Design the housing of the joint that rolls a robot's upper arm. It also joins the upper arm's tube.

From its mouth, where the elbow begins:

- a shaft seal, 103 mm outside, fills the first 4 mm;
- a ring nut M102 x 1 lies from 5 to 13 mm and clamps the output bearing with 15 kN;
- bearing and motor flange, both 100 mm across, follow to 41 mm, where 18 M3 screws on a 92 mm circle hold the motor;
- the motor behind is 86 mm in diameter;
- at 92 mm comes the tube's end face. Over its last 28 mm the tube is 105 mm outside, and a rubber band over the fasteners brings it to 108 mm. Its socket has 97 mm bore and 26 mm depth.

The elbow is also 108 mm across. Peak torque is 200 N m. The stretched arm with payload bends the tube connection with about 170 N m. There must be no play, and the whole joint has to come out of the tube for service. 300 a year.

Bearing, motor and tube must line up, so all their seats are turned in one piece of 6061-T6, then anodised.

A single 100 mm bore centres both bearing and motor flange. Ahead of it is the M102 x 1 thread with a relief at its end. There the wall is thinnest under the clamp, 2.8 mm, and 15 kN pulls it with only 16 MPa. Behind the seat the bore narrows to 86.5 mm for 12 mm, which leaves metal round the M3 threads, and then opens to 88 mm.

The outside stays at 108 mm, apart from a shallow waist. A 25 mm long spigot of 96.96 mm enters the tube. Eight radial M4 screws hold it and can be undone, and four 5 mm dowels, reamed with the tube in place, take out the play.

Torque loads each dowel with 1.03 kN, and bending adds 170 / 0.097 = 1.75 kN on an opposite pair. Together that is 2.0 kN, or 94 MPa on 4.3 mm of spigot.

CAD program (build123d, mm):

```python
"""Upper arm barrel."""

import math
from types import SimpleNamespace as Sizes
from build123d import *

SHOULDER_HEIGHT = 348  # J2 above the mounting face
SHOULDER_CRANK = 62  # J2 ahead of J1 and of the upper arm's centre line
SHOULDER_SIDE = 135  # upper arm beside J1
UPPER_ARM = 685  # J2 to J4, along the tube
ELBOW_CRANK = 48  # J4 ahead of both tubes' centre lines
ELBOW_SIDE = 84  # forearm beside the upper arm
GAP = 0.5  # between two links that turn on each other
PLAY = 0.04  # off a spigot in its H7 bore
TIGHT = 0.02  # dowels in their reamed holes
NIP = 0.1  # a clamped bearing stands proud of its seat
LEAD = 0.5  # lead-in chamfers
PITCH = {3: 0.5, 4: 0.7, 5: 0.8, 6: 1, 8: 1.25, 10: 1.5}
CLEAR = {3: 3.4, 4: 4.5, 5: 5.5, 6: 6.6, 8: 9, 10: 11}
HEAD_D = {3: 5.5, 4: 7, 5: 8.5, 6: 10, 8: 13, 10: 16}  # ISO 4762
LARGE = Sizes(
    name="Large", outside=156, bore=126, seal=(152, 8), band=16, case=124, web=10, shield=9, tube=(21.5, 19), shaft_bore=25, board=120, board_flats=99, posts=(94, 25), leads=(102, 11), feeds=3,
    gear=Sizes(size=40, d=135, wide=17, pilot=(110, 4), pitch=101.6, cup=46, boss=64, boss_bore=36, boss_t=10, hub=22, grams=(850, 320, 440), torques=(345, 484, 738)),
    cross=Sizes(bore=105, d=151, wide=13.5, pitch=124, roller=6, head=132, drop=10.5, grams=(730, 555), kilonewtons=50),
    motor=Sizes(d=115, stack=25, wind=6.5, gap_d=87, bore=72, rim=2.8, slots=24, poles=28, grams=(549, 370, 367), torque=4.3, rpm=2750),
    brake=Sizes(d=84, long=18, seat=35, torque=5, watts=12, grams=480), front=(30, 42, 7), neck=(35, 42, 4), rear=(40, 52, 7), tail=(30, 37, 4), ring=(44.5, 18.5, 2), flange=(142, 15.5, 50, 24),
    dowel=(6, 20), mount=(4, 30, 20, 143), spline=(6, 30, 12, 120), cup=(6, 20, 16, 54), rim=(5, 16, 12), face=(8, 30, 8, 88), clamp=5, clamp_ring=(70, 102), trunk=6.6, tongue=44, masts=(0, 85), spring=(0.5, 3))
MEDIUM = Sizes(
    name="Medium", outside=108, bore=88, seal=(103, 4), band=13, case=86, web=7, shield=9, tube=(13.5, 11), shaft_bore=16, board=84, board_flats=84, posts=(66, 17), leads=(68, 7.5), feeds=2,
    gear=Sizes(size=32, d=96, wide=14, pilot=(94, 2), pitch=81.3, cup=40, boss=52, boss_bore=24, boss_t=5, hub=18, grams=(340, 165, 230), torques=(178, 281, 433)),
    cross=Sizes(bore=84, d=100, wide=10, pitch=92, roller=3, drop=1, grams=75, kilonewtons=18),
    motor=Sizes(d=76, stack=25, wind=5, gap_d=54, bore=40, rim=2, slots=18, poles=20, grams=(277, 155, 200), torque=2, rpm=3800),
    brake=Sizes(d=58, long=13, seat=22, torque=2, watts=7, grams=195), front=(20, 32, 7), neck=(22, 28, 4), rear=(25, 37, 7), tail=(20, 27, 4), ring=(34, 13.5, 1.5), flange=(97, 11.5, 38, 20),
    dowel=(4, 12), mount=(3, 20, 18, 92), spline=(3, 10, 16, 89), cup=(5, 12, 14, 43), rim=(4, 12, 16), face=(5, 20, 10, 56), clamp=4, clamp_ring=(44, 66), trunk=5, tongue=33, masts=(0, 22), spring=(0.4, 2.2))
SMALL = Sizes(
    name="Small", outside=80, bore=62.5, seal=(76, 4), band=10, case=60, web=13, shield=7, tube=(10.5, 8), shaft_bore=12, board=61, board_flats=61, posts=(48, 20), leads=(47, 5.5), feeds=1,
    gear=Sizes(size=17, d=60, wide=6.5, pilot=(48, 2.5), pitch=43.2, cup=28, boss=31, boss_bore=18, boss_t=4, hub=11, grams=(75, 28, 38), torques=(31, 51, 70)),
    cross=Sizes(bore=45, d=75, wide=8, pitch=57, roller=3, head=61, drop=7, grams=(125, 110), kilonewtons=12),
    motor=Sizes(d=50, stack=14, wind=4, gap_d=35, bore=26, rim=1.6, slots=18, poles=20, grams=(69, 43, 49), torque=0.42, rpm=3800),
    brake=Sizes(d=40, long=13, seat=16, torque=0.5, watts=5, grams=85), front=(15, 24, 5), neck=(17, 23, 3), rear=(17, 26, 5), tail=(15, 21, 4), ring=(29, 11.25, 1.28), flange=(70, 9, 29, 16),
    dowel=(3, 8), mount=(3, 20, 6, 69), spline=(3, 14, 8, 54), cup=(3, 10, 12, 25), rim=(3, 8, 8), face=(4, 10, 6, 39), clamp=0, trunk=3.6, tongue=26.5, masts=(18, 7.5), spring=(0.3, 1.8))
SPLINE_TOP = 2  # the circular spline's front face
CASE_FLANGE = 5
MEDIUM_CASE = Sizes(flange=18, sunk=6, land=12)  # its flange runs back to the cup's floor, over sunk screws; the length of the housing's narrow bore behind it, round their threads
RING_NUT = Sizes(thread=102, pitch=1, bore=97, high=8, relief=3, notches=6, notch=(6, 2))  # tightened to 200 N m with a castellated socket, on low-strength thread locker
BOARD_T = 1.6
BRAKE_PLATE = 1.5  # the brake's friction plate, which the board's standoffs clamp
RING_OFF = 1.3
BRIDGE = Sizes(post=7, t=5, arm=7)  # over the board; it carries the bearing of the output's pole ring
MOTOR_LEADS = 120
for j in (LARGE, MEDIUM, SMALL):  # levels along each joint
    j.z_spline = SPLINE_TOP - j.gear.wide
    j.z_cross = j.z_spline - j.cross.drop
    j.z_case = j.z_cross - j.cross.wide
    j.z_seat = j.z_case - (MEDIUM_CASE.flange if j is MEDIUM else CASE_FLANGE)
    j.z_mount = j.z_case - MEDIUM_CASE.sunk if j is MEDIUM else j.z_cross
    j.z_boss = SPLINE_TOP - j.gear.cup
    j.z_stack = j.z_boss - j.web - 1 - j.motor.wind
    j.z_shield = j.z_stack - j.motor.stack - max(j.motor.wind + 2, 7)
    j.z_rear = j.z_shield + NIP - j.rear[2]
    j.z_brake = j.z_shield - j.shield
    j.z_board = j.z_brake - BRAKE_PLATE - j.posts[1]
    j.z_ring = j.z_board - BOARD_T - RING_OFF
    j.z_bridge = j.z_board - BOARD_T - BRIDGE.post
    j.z_hub = j.z_bridge - j.tail[2] - 0.3
    j.board_at = Pos(0, 0, j.z_board) * Rot(0, 0, MOTOR_LEADS) * Rot(180, 0, 0)
    j.z_rim = (j.flange[1] + SPLINE_TOP) / 2
    j.shield_d = j.case - 5
    j.floor = j.face[1] - j.clamp - j.flange[1] + SPLINE_TOP + 1.5  # wall that is screwed to a face flange
BASE_TOP = 204
J3_BARREL = 92
WAIST = 1.2  # off a barrel's diameter between its collars
COVER_BAND, SPIGOT = 28, 25  # band over a tube's screws, and the spigot under it
SHOULDER = Sizes(joint=LARGE, socket=LARGE, spigot=0, nose=40, hand=1, crank=SHOULDER_CRANK, rise=SHOULDER_HEIGHT - BASE_TOP - GAP, drum=164, seam=78, crown=76, sag=15, edge=8,
                 neck=LARGE.outside, throat=134, bulge=30, waist=((-36, 66), (69, 48), -63, 42), wrap=(-104, 12), blend=14, wall=6, cap=(110, 102, 62, 129), band=10)
ARM_ROOT = Sizes(joint=LARGE, socket=None, spigot=108, nose=-SHOULDER.nose, hand=1, crank=SHOULDER_CRANK, rise=120, drum=164, seam=SHOULDER_SIDE - SHOULDER.seam - GAP, crown=62, sag=12, edge=8,
                 neck=120, throat=94, bulge=22, waist=((-28, 62), (58, 26), -52, 40), wrap=(-92, 4), blend=8, wall=6, cap=(126, 104, 113, 90), band=0)
ELBOW = Sizes(joint=MEDIUM, socket=None, spigot=75, nose=49, hand=-1, crank=ELBOW_CRANK, rise=88, drum=115, seam=52, crown=48, sag=11, edge=2,
              neck=86, throat=63, bulge=12, waist=((-20, 36), (42, 20), -33, 36), wrap=(-92, 10), blend=11, wall=5, cap=(106, 86, 94, -43), band=4)
ELBOW_ROOT = Sizes(joint=MEDIUM, socket=MEDIUM, spigot=0, nose=-ELBOW.nose, hand=-1, crank=ELBOW_CRANK, rise=110, drum=115, seam=ELBOW_SIDE - ELBOW.seam - GAP, crown=57, sag=11, edge=2,
                   neck=MEDIUM.outside, throat=89, bulge=24, waist=((-22, 48), (53, 40), -42, 22), wrap=(-96, 20), blend=7, wall=5, cap=(*ELBOW.cap[:3], 60), band=0)
UPPER_TUBE = Sizes(d=98, bore=90, long=UPPER_ARM - ARM_ROOT.rise - ELBOW_ROOT.rise - GAP - J3_BARREL, ends=((ARM_ROOT.neck, ARM_ROOT.spigot, 5, 10, 12), (MEDIUM.outside, 97, 4, 8, 12)))
DOWN = (Align.CENTER, Align.CENTER, Align.MAX)


def polar(r, angle, z=0):
    return (r * math.cos(math.radians(angle)), r * math.sin(math.radians(angle)), z)


def outline(points):
    """A closed half section from (diameter, z) corners, as (diameter, z, point on the arc that leads there).
    A third figure is a chamfer at that corner or, if negative, a radius; ("arc", d, z) is a point on an arc to the next corner."""
    path, via = [], None
    for k, p in enumerate(points):
        if p[0] == "arc":
            via = p[1:]
            continue
        if len(p) == 2:
            path.append((*p, via))
        else:
            here = Vector(p[0] / 2, p[1])
            a, b = ((Vector(q[0] / 2, q[1]) - here).normalized() for q in (points[k - 1], points[(k + 1) % len(points)]))
            half = math.radians(a.get_angle(b)) / 2
            leg = p[2] if p[2] > 0 else -p[2] / math.tan(half)
            start, end, mid = here + a * leg, here + b * leg, here - (a + b).normalized() * p[2] * (1 / math.sin(half) - 1)
            path += [(2 * start.X, start.Y, None), (2 * end.X, end.Y, (2 * mid.X, mid.Y) if p[2] < 0 else None)]
        via = None
    return path


def half_section(points):
    path = outline(points)
    with BuildSketch(Plane.XZ) as section:
        with BuildLine():
            for (d0, z0, _), (d1, z1, via) in zip(path, path[1:] + path[:1]):
                if via:
                    ThreePointArc((d0 / 2, z0), (via[0] / 2, via[1]), (d1 / 2, z1))
                else:
                    Line((d0 / 2, z0), (d1 / 2, z1))
        make_face()
    return section.sketch


def on_circle(count, circle, z, start=0, turn=Location()):
    return [Pos(*polar(circle / 2, start + 360 * k / count, z)) * turn for k in range(count)]


def on_rim(count, d, z, start=0):
    """Places round a cylinder, with Z pointing outward."""
    return [Rot(0, 0, start + 360 * k / count) * Pos(d / 2, 0, z) * Rot(0, 90, 45) for k in range(count)]


def holes(name, kind, d, depth, places, blind=False, sunk=0, pitch=None, paired=False):
    """A pattern of holes along -Z of each place. kind: plain, ream, tap, counterbore or countersink; for the last three d is the thread."""
    pitch = pitch or PITCH.get(d)
    hole = Sizes(name=name, kind=kind, d=d, depth=depth, places=places, blind=blind, sunk=sunk, pitch=pitch, paired=paired, drill=d, deep=depth)
    if kind == "tap":
        hole.drill, hole.deep = round(d - pitch + 0.001, 1), depth + 2 * pitch
    elif kind in ("counterbore", "countersink"):
        hole.drill, hole.head = CLEAR[d], HEAD_D[d] + 0.5 if kind == "counterbore" else 2.24 * d + 2 * sunk
    return hole


def drill(patterns):
    """Cuts hole patterns from the part that is being built."""
    for h in patterns:
        with Locations(*h.places):
            if h.kind == "counterbore":
                CounterBoreHole(h.drill / 2, h.head / 2, h.sunk, h.depth)
            elif h.kind == "countersink":
                CounterSinkHole(h.drill / 2, h.head / 2, h.depth, 90)
            else:
                Cylinder(h.d / 2, h.depth, align=DOWN, mode=Mode.SUBTRACT)
            if h.kind == "tap" and h.blind:
                Cylinder(h.drill / 2, h.deep, align=DOWN, mode=Mode.SUBTRACT)


def pinned(places):
    """A ring of radial fasteners: the places of its screws, and of the four dowels that clock the link and take its moments without play."""
    step = len(places) // 4
    return [p for k, p in enumerate(places) if k % step], places[::step]


def dowel_holes(m, depth, places, blind=False):
    """Sleeve and spigot have pilot holes only, until they are screwed together on their butt faces. Each hole is then drilled and reamed through both at once,
    so that its dowel is tight in both. The two are numbered, washed and kept as a pair."""
    return holes("link dowels", "ream", m + 1 - TIGHT, depth, places, blind, paired=True)


def spigot_holes(m, depth, places, blind=False):
    screws, dowels = pinned(places)
    return [holes("link screws", "tap", m, depth, screws, blind), dowel_holes(m, depth, dowels, blind)]


def nut_relief():
    """Its diameter, and the levels of its two walls; the output bearing's face lies between them."""
    return RING_NUT.thread + 0.4, MEDIUM.z_cross + RING_NUT.relief / 2, MEDIUM.z_cross - RING_NUT.relief / 2


def mouth_section(j):
    """Seal seat, bearing seat and shoulder of every housing, from the mouth inward. The medium ones have the ring nut's M102 x 1 thread, and their bearing seat centres the motor case too."""
    seal = [(j.seal[0], 0, 0.3), (j.seal[0], -j.seal[1])]
    if j is MEDIUM:
        t, (relief, high, low), narrow, end = RING_NUT.thread, nut_relief(), j.case + GAP, j.z_seat - MEDIUM_CASE.land
        return [*seal, (t, -j.seal[1]), (t, high), (relief, high), (relief, low), (j.cross.d, low, LEAD), (j.cross.d, j.z_seat), (narrow, j.z_seat, 0.3), (narrow, end), (j.bore, end)]
    return [*seal, (j.cross.d, -j.seal[1]), (j.cross.d, j.z_seat), (j.bore, j.z_seat)]


def mount_screws(j, z):
    return on_circle(*j.mount[2:], z, 90)


def mouth_holes(j):
    m, long, *_ = j.mount
    return [holes("joint screws", "tap", m, long - (j.z_mount - j.z_seat) + 1, mount_screws(j, j.z_seat), blind=True)]


def waisted(d, start, end):
    """A barrel's outside from its mouth downward, with the shallow waist between its two collars."""
    return [(d, 0, 0.3), (d, -start), (d - WAIST, -start - 3), (d - WAIST, -end + 3), (d, -end)]


def tube_screws(end, d, z):
    return on_rim(end[4], d, z, 180 / end[4])


def barrel_section(j, long, end):
    spigot = end[1] - PLAY
    collar = [(j.outside, -long + 7), (end[0], -long + 3)] if end[0] > j.outside else []
    return [*mouth_section(j)[::-1], *waisted(j.outside, long / 3, long - 12), *collar, (end[0], -long, 0.3), (spigot, -long), (spigot, -long - SPIGOT, 1), (j.bore, -long - SPIGOT, LEAD)]


def barrel_holes(j, long, end):
    return [*mouth_holes(j), *spigot_holes(end[2], (end[1] - j.bore) / 2 + 1, tube_screws(end, end[1], -long - COVER_BAND / 2))]


J3_SIZES = (MEDIUM, J3_BARREL, UPPER_TUBE.ends[1])
points = barrel_section(*J3_SIZES)
patterns = barrel_holes(*J3_SIZES)

with BuildPart() as piece:
    revolve(half_section(points), Axis.Z)
    drill(patterns)

result = piece.part
```
